This shaft takes torque from a hollow gearbox output to a track sprocket: 108 N m at peak. Zero is the outboard end of the gearbox sleeve; outboard is positive.

The sleeve runs from −92 to 0, bore 25, with a keyway for an 8 × 7 × 80 key. The sprocket's hub is 56 long, centred at 139, bore 25, for an 8 × 7 × 50 key. Two self-aligning bearings, bore 25, occupy 54 to 88 and 190 to 224, and grip with set screws. A cover lies at 230. A washer with an M6 screw closes the sleeve's inboard end.

The shaft must go in from outboard, through the hub and the inner bearing, which are already there; the outer bearing follows. On a kerb the track can pull the sprocket square to the shaft with an estimated 11.2 kN. Splash and mud; 120 a year.

Every bore is 25, and the shaft enters from one end, so it is a plain bar without steps: 24.98 in diameter and 318 long, from −92 to 226. It is turned in one length and zinc plated against the splash.

The kerb blow governs. Bearing centres are 136 apart and the 56 mm hub spreads the force, so the moment is 11,200 × (136/4 − 56/8) = 302 N m. With the keyseat cut away, the modulus is about 1,250 mm³, which gives 242 MPa. The peak torque adds 39 MPa of shear, 251 MPa combined. Mild steel would yield; C45 at about 305 MPa does not.

Both keyseats are 4 deep with rounded roots. The hub's is closed. A key already in the gearbox end could not pass the inner bearing, so that keyseat runs out through the shaft's end, and the key is driven in afterwards. The M6 thread in the same end, 18 deep, holds the washer that shuts it in.

The part in build123d (millimetres):

```python
"""Drive shaft."""

from math import acos, sin, tan
from build123d import *

CUT = Mode.SUBTRACT
TRACK_X = 428
GEAR_X = 243
SLEEVE_HALF = 46
SHAFT_D, SHAFT_FIT = 25, 0.02
SHAFT_X = GEAR_X + SLEEVE_HALF
SHAFT_IN, SHAFT_OUT, SHAFT_THREAD = 2 * SLEEVE_HALF, 226, 18
SPROCKET_Z = TRACK_X - SHAFT_X
GEAR_KEY = (8, 7, 80, 4)
HUB_KEY = (8, 7, 50, 4)
KEY_FIT, KEYSEAT_R = 0.03, 0.254  # P9 keyseats with round roots
GEAR_KEY_Z, KEY_RUN_OUT = GEAR_KEY[2] / 2 + 1 - SHAFT_IN, 10  # its keyseat runs out of the shaft's end, and the end washer shuts the key in


def rounded_path(points, radii, closed=False):
    """Lines through the points, with an arc of the given radius at each corner."""
    points, ends, edges = [Vector(p) for p in points], [], []
    for k, (p, r) in enumerate(zip(points, radii)):
        if not r or not closed and k in (0, len(points) - 1):
            ends.append((p, None, p))
            continue
        a, b = (points[k - 1] - p).normalized(), (points[(k + 1) % len(points)] - p).normalized()
        half = acos(a.dot(b)) / 2
        ends.append((p + a * (r / tan(half)), p + (a + b).normalized() * (r / sin(half) - r), p + b * (r / tan(half))))
    for k, (start, middle, end) in enumerate(ends):
        if middle is not None:
            edges.append(Edge.make_three_point_arc(start, middle, end))
        following = ends[(k + 1) % len(ends)][0]
        if (closed or k < len(ends) - 1) and (following - end).length > 1e-6:
            edges.append(Edge.make_line(end, following))
    return edges


def outline(corners):
    """A face through corners (x, y) or (x, y, radius)."""
    face = Face(Wire(rounded_path([c[:2] for c in corners], [c[2] if len(c) > 2 else 0 for c in corners], closed=True)))
    return face if face.normal_at().Z > 0 else -face


def drum(axis, d, span, at=(0, 0), mode=Mode.ADD):
    """A round feature along "x", "y" or "z"; at gives the two other coordinates."""
    centre = list(at)
    centre.insert("xyz".index(axis), sum(span) / 2)
    with Locations(tuple(centre)):
        Cylinder(d / 2, abs(span[1] - span[0]), rotation={"x": (0, 90, 0), "y": (90, 0, 0), "z": (0, 0, 0)}[axis], mode=mode)


def turned(profile, mode=Mode.ADD):
    """A profile (r, z) revolved about z."""
    revolve(Plane.XZ * outline(profile), axis=Axis.Z, mode=mode)


def keyseat(key, d, z, run_out=0):
    """What a keyseat takes from the +x side of a shaft of diameter d, the key's middle at z; it goes on by run_out toward -z."""
    width, _, length, depth = key
    with BuildPart() as room:
        with BuildSketch(Plane.YZ.offset(d / 2 - depth)), Locations((0, z - run_out / 2)):
            SlotOverall(length + run_out, width - KEY_FIT, rotation=90)
        extrude(amount=depth)
        fillet(room.faces().sort_by(Axis.X)[0].edges(), KEYSEAT_R)
    return room.part


r = (SHAFT_D - SHAFT_FIT) / 2
with BuildPart() as piece:
    turned([(0, -SHAFT_IN), (r - 1, -SHAFT_IN), (r, 1 - SHAFT_IN), (r, SHAFT_OUT - 1), (r - 1, SHAFT_OUT), (0, SHAFT_OUT)])
    drum("z", 6, (-SHAFT_IN, SHAFT_THREAD - SHAFT_IN), mode=CUT)
    drum("z", 5, (-SHAFT_IN, SHAFT_THREAD + 4 - SHAFT_IN), mode=CUT)
    add([keyseat(GEAR_KEY, SHAFT_D, GEAR_KEY_Z, KEY_RUN_OUT), keyseat(HUB_KEY, SHAFT_D, SPROCKET_Z)], mode=CUT)

result = piece.part
```
